The load deck of our mobile robot needs an upright edge that closes it, carries lights and buttons, and looks clean. You design the larger of its two pieces.

Datum: the deck's middle, at its top face; x to the left, y to the rear.

- The deck's outside is 1000 x 1250 mm, corner radius 105. A 5 mm deck plate, 996 x 1246, lies inside, flush on top. A thin cover closes the deck 53 mm down.
- This piece runs from x = 300 at the rear, round the left side and the front, to y = -400 on the right.
- Each corner has a lens 15 mm high, centred 37.5 down, reaching 20 mm past the curve on the ends and 30 on the sides.
- Stop buttons for 22 mm holes, 30 down: left at y = ±452, right at y = -452.
- Two lifting lugs, 34 mm wide, press up on the left lower edge at y = ±325, up to 600 N each.

Hands grip the edge. 150 a year.

At 150 a year I cut the strip flat by laser, with all its openings, and roll the three corners. It is 2 mm DC01, welded to the deck plate and powder coated with it. The strip comes out about 2.5 m long, which fits a 3 m sheet; the whole way round would be 4.3 m.

It stands 53 mm high, flush with the plate above and the cover below. The lens openings are 15.3 mm high and 0.3 mm longer at each end. They leave 30 mm of steel above but only 8 below, so the strip needs care in handling until it is welded. The button holes are 22.3 mm.

A lug presses 600 N over 34 mm of an edge that is 1.6 mm wide once broken, about 11 MPa.

The outer edges are broken by 0.4 mm for the hands. The inner ones stay square, so that no groove shows at the seam.

The part in FreeCAD (millimetres):

```python
"""Deck rim. The origin is the deck's middle at the rim's lower edge, 53 mm below the deck's top face; RIM_Z, DECK_TOP, LIGHT_Z and STOP_Z are heights above the ground."""

import FreeCAD as App
import Part
from FreeCAD import Vector

WIDTH, LENGTH, CORNER = 1000, 1250, 105
RIM_Z = 222
DECK_TOP = 275
SKIN = 2
HALF_W, HALF_L = WIDTH / 2, LENGTH / 2
CORNER_X, CORNER_Y = HALF_W - CORNER, HALF_L - CORNER  # centres of the corners
LIGHT_Z, LIGHT_H, LIGHT_END_TAIL, LIGHT_SIDE_TAIL = 237.5, 15, 20, 30
STOP_Y = 452
STOP_Z = 245
STOP_HOLE = 22.3
EDGE_BREAK = 0.4  # ground at 45 degrees on the cut edges that a hand meets
RESET_X = -240
CORNERS = ((1, -1), (-1, -1), (1, 1), (-1, 1))  # front left, front right, rear left, rear right


def rounded_block(inset, radius):
    """A block as high as the rim that follows the robot's plan, inset from its outside."""
    block = Part.makeBox(WIDTH - 2 * inset, LENGTH - 2 * inset, DECK_TOP - RIM_Z, Vector(inset - HALF_W, inset - HALF_L, 0))
    return block.makeFillet(radius, [e for e in block.Edges if e.BoundBox.ZLength > 1])


def corner_band(inner, outer, end_tail, side_tail):
    """A strip round one corner, about the corner's centre, with a straight tail on each face."""
    def arc(radius):
        middle = Vector(radius, radius, 0) * 0.5 ** 0.5
        return Part.Arc(Vector(radius, 0, 0), middle, Vector(0, radius, 0)).toShape()

    end = Part.makePolygon([Vector(0, outer, 0), Vector(-end_tail, outer, 0), Vector(-end_tail, inner, 0), Vector(0, inner, 0)])
    side = Part.makePolygon([Vector(inner, 0, 0), Vector(inner, -side_tail, 0), Vector(outer, -side_tail, 0), Vector(outer, 0, 0)])
    return Part.Face(Part.Wire([arc(outer)] + end.Edges + [arc(inner)] + side.Edges))


LIGHT_PLAY, RIM_SEAM = 0.3, (300, -400)  # x of the seam at the rear and y of that on the right


def make_deck_rim():
    """The deck's rim less the part that lies between its two seams."""
    rim = rounded_block(0, CORNER)
    rim = rim.makeChamfer(EDGE_BREAK, [e for e in rim.Edges if e.BoundBox.ZLength < 1])
    rim = rim.cut(rounded_block(SKIN, CORNER - SKIN))  # the inner edges lie flush with deck plate and soffit, and stay square

    light_h = LIGHT_H + LIGHT_PLAY
    light = corner_band(CORNER - 10, CORNER + 10, LIGHT_END_TAIL + LIGHT_PLAY, LIGHT_SIDE_TAIL + LIGHT_PLAY)
    light = light.translated(Vector(0, 0, -light_h / 2)).extrude(Vector(0, 0, light_h))
    for i, j in CORNERS:
        turn = App.Rotation(Vector(i, 0, 0), Vector(0, j, 0), Vector(0, 0, i * j))
        place = App.Placement(Vector(i * CORNER_X, j * CORNER_Y, LIGHT_Z - RIM_Z), turn)
        rim = rim.cut(light.transformed(place.toMatrix()))

    # 22 mm panel devices
    for i, j in CORNERS:
        rim = rim.cut(Part.makeCylinder(STOP_HOLE / 2, SKIN, Vector(i * HALF_W, j * STOP_Y, STOP_Z - RIM_Z), Vector(-i, 0, 0)))
    rim = rim.cut(Part.makeCylinder(STOP_HOLE / 2, SKIN, Vector(RESET_X, HALF_L, STOP_Z - RIM_Z), Vector(0, -1, 0)))

    seam_x, seam_y = RIM_SEAM
    return rim.cut(Part.makeBox(WIDTH, LENGTH, DECK_TOP, Vector(seam_x - WIDTH, seam_y, -DECK_TOP / 2)))


result = make_deck_rim()
Part.show(result)
```
